Chips and coolant must not get between a saw's sliding head and its greased steel way, so 150 wipers a year are needed for the head's lower end, which moves by hand over up to 145 mm. The way is a 60° dovetail, 100 mm wide at its front face and 16 mm deep, with a groove 44 mm wide down the middle of that face on which nothing slides. The way ends in a square edge, 136 mm below the head's lower end when the head is right up. From the front face and the middle, the head has M4 holes 24 mm forward at 29 mm to either side and 10 mm forward at 59 mm, and a wall 36 mm forward; a steel retainer 2 mm thick clamps the wiper from below and stays 1.3 to 1.9 mm off the way, and a pinion 25 mm wide, which the wiper passes, reaches 22 mm forward of the face.

The wiper has to touch the way on its front lands and both flanks, yet pass the pinion. One flat piece of 3 mm sheet does both, cut by laser to 136 × 50 mm with an opening in the shape of the dovetail.

The opening is about 0.2 mm tighter than the way, so the edge presses lightly on the steel. The retainer stops 1.3 to 1.9 mm short of the way, which leaves a narrow free lip: it can give by that 0.2 mm, but is too short to fold over.

After 133 mm of travel the wiper starts to run off the way's lower end, and at 145 mm it hangs 9 mm below it. On the way back up its tight lip meets a square steel edge that can nick it. The way's designer is therefore asked for a 1 mm chamfer at its lower end, along the front lands and flanks. That is five times the 0.2 mm by which the lip is tight, so the lip meets the slope and is led back on, and the wiper keeps its plain edge. The way is still drawn with its square edge, so the chamfer must be on it before the first wiper is fitted.

In the middle a notch 44 mm wide reaches 23 mm forward of the way's face, 1 mm beyond the pinion's teeth. No wiping is lost there, as the way has its groove at that place.

NBR withstands the grease and the coolant. Four 4.5 mm holes take the M4 screws.

The part in FreeCAD (millimetres):

```python
"""Way wiper. The way's front face lies at x = 32 and its middle at y = -118; forward is -x, and the wiper's upper face, against the head, is z = 0."""

import math
import FreeCAD as App
import Part
from FreeCAD import Vector

WAY_X = 32
COLUMN_X = (48, 243)
DRIVE_Y = -118  # middle of the dovetail
WAY_HALF = 50
WAY_RELIEF = (22, 3, 2)
WAY_SEAT = 56
FEED_X = 100
FEED_MODULE = 3
FEED_TEETH = 58
FEED_R = FEED_MODULE * FEED_TEETH / 2
BOX_X = (-195, -4)
WIPER_T, WIPER_HALF, WIPER_SCREWS = 3, 68, [(x, DRIVE_Y + side * y) for x, y in ((8, 29), (22, 59)) for side in (-1, 1)]
NZ = Vector(0, 0, -1)
TAN30 = math.tan(math.radians(30))


def drill(points, way, d, depth):
    return [Part.makeCylinder(d / 2, depth, p, way) for p in points]


def prism(points, span):
    """An outline in (x, y), extruded over a span of z."""
    corners = [Vector(x, y, min(span)) for x, y in points]
    face = Part.Face(Part.makePolygon(corners + corners[:1]))
    return face.extrude(Vector(0, 0, abs(span[1] - span[0])))


def oblong(u, v, r, span):
    """A block over u in x, v in y and span in z, its upright edges rounded."""
    block = Part.makeBox(u[1] - u[0], v[1] - v[0], span[1] - span[0], Vector(u[0], v[0], span[0]))
    upright = [e for e in block.Edges if abs(e.Vertexes[0].Z - e.Vertexes[1].Z) > 0.001]
    return block.makeFillet(r, upright)


WAY_UNDERCUT = (COLUMN_X[0] - WAY_X) * TAN30


def column_way(half, extra=0):
    """The dovetail in plan; extra, not used here, widens it at -y."""
    return [(WAY_X, DRIVE_Y - half - extra), (COLUMN_X[0], DRIVE_Y - half - extra + WAY_UNDERCUT), (COLUMN_X[0], DRIVE_Y + half - WAY_UNDERCUT), (WAY_X, DRIVE_Y + half)]


SLIDE_BACK = COLUMN_X[0] - 1
gap = -0.2
t = WIPER_T

plate = oblong((BOX_X[1] + 1, SLIDE_BACK), (DRIVE_Y - WIPER_HALF, DRIVE_Y + WIPER_HALF), 4, (-t, 0))
plate = plate.cut(prism([(x - gap * (x == WAY_X), y) for x, y in column_way(WAY_HALF + 1.5 * gap)], (-t, 0)))
plate = plate.cut(oblong((FEED_X - FEED_R - 4, WAY_SEAT), (DRIVE_Y - WAY_RELIEF[0], DRIVE_Y + WAY_RELIEF[0]), 4, (-t, 0)))
plate = plate.cut(drill([Vector(x, y, 0) for x, y in WIPER_SCREWS], NZ, 4.5, t))

result = plate.removeSplitter()
Part.show(result)
```
